At the elbow end of a robot's upper arm, a 6061 tube of 100 × 6 mm must meet a cast joint housing. This piece makes that transition, on one axis with both.

Take z = 0 at the housing's mouth. The mouth is 118 mm outside, with a 107 mm bore 12.5 mm deep. Six countersunk M4 screws come in radially through it, evenly spaced, 5.5 mm below its face. A rubber band covers their heads, in a seat 0.8 mm deep that runs out to the face, and the spigot goes in with flange sealant. The tube begins at z = 20 and is joined to this piece for good. Three cables of 2.6 mm run through the middle.

The arm's length and the direction of its ends depend on this seat, after everything that joining does to it. The clutches in the arm's joints limit the load here to about 270 N m, in any direction. Outdoors, washed down. 20 a year.

Everything here is round on one axis, so I turn it from 6061-T6, which welds to the tube and can be anodised with it.

A plug of 87.8 mm reaches 8 mm into the tube's 88 mm bore and centres it for the weld. From there the outside flares from 100 to the housing's 118 mm, with a 12 mm radius, so there is no notch beside the weld.

The spigot is 106.96 mm across and 10 mm long, which leaves 2.5 mm at the bottom of the mouth, so the shoulder seats. Its 7 mm wall takes six M4 threads. At 270 N m the hardest-worked screw carries 270 / (3 × 0.0535) = 1,680 N, about 191 MPa.

Welding pulls the ends askew. Spigot and shoulder therefore keep extra stock, and are finished and tapped in line with the tube's other end afterwards. The bore narrows from 93 to 82 mm, ample for the cables.

The model, in CadQuery:

```python
"""Upper head collar."""

import math
import cadquery as cq

LEAD = 0.5  # lead-in chamfer
SLIP = 0.04

# Elbow port: a mouth that takes a spigot, with a ring of radial screws
PORT_D = 118
PORT_SPIGOT = 107
PORT_LENGTH = 10
PORT_SCREW = 4
PORT_COUNT = 6

SPIGOT_WALL = 7
UPPER_TUBE_D = 100
UPPER_TUBE_WALL = 6
COLLAR_PLUG = 8
UPPER_HEAD_L = 20

tube_d = UPPER_TUBE_D
wall = UPPER_TUBE_WALL
length = UPPER_HEAD_L
sweep = 12

spigot, plug, bore = (PORT_SPIGOT - SLIP) / 2, tube_d / 2 - wall - 0.1, PORT_SPIGOT / 2 - SPIGOT_WALL
throat = plug - 3
top = length + COLLAR_PLUG

# The 45 degree shoulder runs into the tube through an arc of radius sweep
shoulder = length * 0.6
tangent = sweep * math.tan(math.radians(22.5))
slope = tangent * math.sqrt(0.5)

# Half section (radius, z), revolved about Z
result = (
    cq.Workplane("XZ")
    .moveTo(bore, -PORT_LENGTH + LEAD)
    .lineTo(bore + LEAD, -PORT_LENGTH)
    .lineTo(spigot - LEAD, -PORT_LENGTH)
    .lineTo(spigot, -PORT_LENGTH + LEAD)
    .lineTo(spigot, 0)
    .lineTo(PORT_D / 2, 0)
    .lineTo(PORT_D / 2, 3)
    .lineTo(tube_d / 2 + slope, shoulder - slope)
    .tangentArcPoint((tube_d / 2, shoulder + tangent), relative=False)
    .lineTo(tube_d / 2, length)
    .lineTo(plug, length)
    .lineTo(plug, top - LEAD)
    .lineTo(plug - LEAD, top)
    .lineTo(throat, top)
    .lineTo(throat, shoulder)
    .lineTo(bore, 1)
    .close()
    .revolve(360, (0, 0), (0, 1))
)

# Radial screw holes through the spigot's wall
screw = (
    cq.Workplane("YZ", origin=(PORT_SPIGOT / 2, 0, -PORT_LENGTH / 2 - 0.5))
    .circle(PORT_SCREW / 2)
    .extrude(-(SPIGOT_WALL + 1))
)
for k in range(PORT_COUNT):
    result = result.cut(screw.rotate((0, 0, 0), (0, 0, 1), (k + 0.5) * 360 / PORT_COUNT))
```
